Job: stiffen the centre of a thin hinge film in a folding gripper, one skin on each face, so that it acts as a flat plate.

From the plate's centre, six hinge lines lie at 3.15 mm radius, 60 degrees apart. The film's arms there are 1.61 mm wide, and the film must stay bare for 0.15 mm inside each line. One face of the finished plate takes an actuator's sealed end, 5.8 mm across; the other may carry a cap of 6.2 mm diameter.

The actuator pulls or pushes on the plate with up to 0.4 N along the axis. Each skin may be up to 0.15 mm thick, since the plates add to the module's length. It works in dry room air. 160 a year.

The bare strip sets the reach of the skin: 3.15 − 0.15 = 3.0 mm from the centre to each hinge side, so 6 mm across flats. A regular twelve-sided outline of that size has sides of 1.61 mm, exactly an arm's width. The skin therefore backs each hinge over its full length, and the six sides between the arms stay free.

It also covers the whole 5.8 mm actuator end. I use 0.1 mm phenolic laminate with 0.0125 mm of adhesive. With two such skins on the film, at 7 GPa, the plate sags by about 0.01 mm at its middle under 0.4 N.

The skin is never handled as a loose piece. It is the middle of a larger sheet that is slotted at the hinges, pressed onto the film in register and parted by the final outline cut. That keeps all six hinge gaps true to each other.

The model, in CadQuery:

```python
"""Plate skin."""

import math

import cadquery as cq

PIPE_BORE = 9.8
ANCHOR_SETS = {9: (5.5, 0.12), 9.2: (5.6, 0.15), 9.4: (5.7, 0.15), 9.6: (5.8, 0.18), 9.8: (6, 0.18), 10: (6, 0.18)}
PLATE_AF, _ = ANCHOR_SETS[PIPE_BORE]  # across the plate's flats, by the bore of the pipe; the second size isn't used here
LEGS = 6
CARBON_T, ADHESIVE_T = 0.1, 0.0125
SKIN_T = CARBON_T + ADHESIVE_T


def plate_outline(across_flats):
    sides = 2 * LEGS
    radius = across_flats / 2 / math.cos(math.pi / sides)
    angles = [math.radians(90 / LEGS + i * 360 / sides) for i in range(sides)]
    return cq.Workplane("XY").polyline([(radius * math.cos(a), radius * math.sin(a)) for a in angles]).close()


skin = plate_outline(PLATE_AF).extrude(SKIN_T)

result = skin
```
